Two small levers in a door latch each need a pivot on an upright steel plate; that makes 360,000 pivots a year.

The plate is 2 mm thick with a 4.6 mm hole. On its near side runs the lever, 2 mm thick, with a 6.15 mm bore. It must turn freely with 0.2 mm of end play after the pivot is fixed. On the plate's far side another steel arm sweeps past, 2.2 mm from the surface, so whatever stands out there has to stay well below it.

A misused control puts at most about 320 N sideways on the pivot. The levers turn no more than 32°. Everything is lightly greased, in a damp door at -40 to 80 °C.

If the head were formed over the lever, each blow would decide the play. So I use a shoulder rivet with a ready-made head, and set only its tail, on the far side of the plate.

The journal is 6 mm in diameter and 2.2 mm long, which gives the 0.2 mm of end play as long as setting the tail doesn't squash it. It steps down to a 4.5 mm tail, and the shoulder seats on the plate. The head is 8.2 mm wide and 1.2 mm high, and overlaps the lever's bore by 1 mm all round. The set tail spreads to 6.5 mm and stands 1 mm high, so the passing arm clears it by 1.2 mm. A straight press would squash the journal too, because the spread tail has 33 mm² under the punch and the journal only 28 mm² to carry the force. So the tail is set by orbital riveting, which presses on a small part of it at a time and needs far less force.

At 320 N the tail shears at 320 / 15.9 = 20 MPa and the journal bears at 27 MPa. Soft C10C is therefore strong enough, and it heads and sets without cracking. The rivet is cold headed and plated.

The model, in CadQuery:

```python
"""Pivot rivet."""

import cadquery as cq

sheet = 2
end_play = 0.2
pivot_tail = 4.5
pivot_d = 6
stud_d = 6.5
journal = sheet + end_play
edge = 0.4

result = (
    cq.Workplane("XY")
    .circle(stud_d / 2)
    .extrude(1)
    .faces(">Z")
    .workplane()
    .circle(pivot_tail / 2)
    .extrude(sheet)
    .faces(">Z")
    .workplane()
    .circle(pivot_d / 2)
    .extrude(journal)
    .faces(">Z")
    .workplane()
    .circle(8.2 / 2)
    .extrude(1.2)
    .faces("<Z or >Z")
    .edges()
    .fillet(edge)
)
```
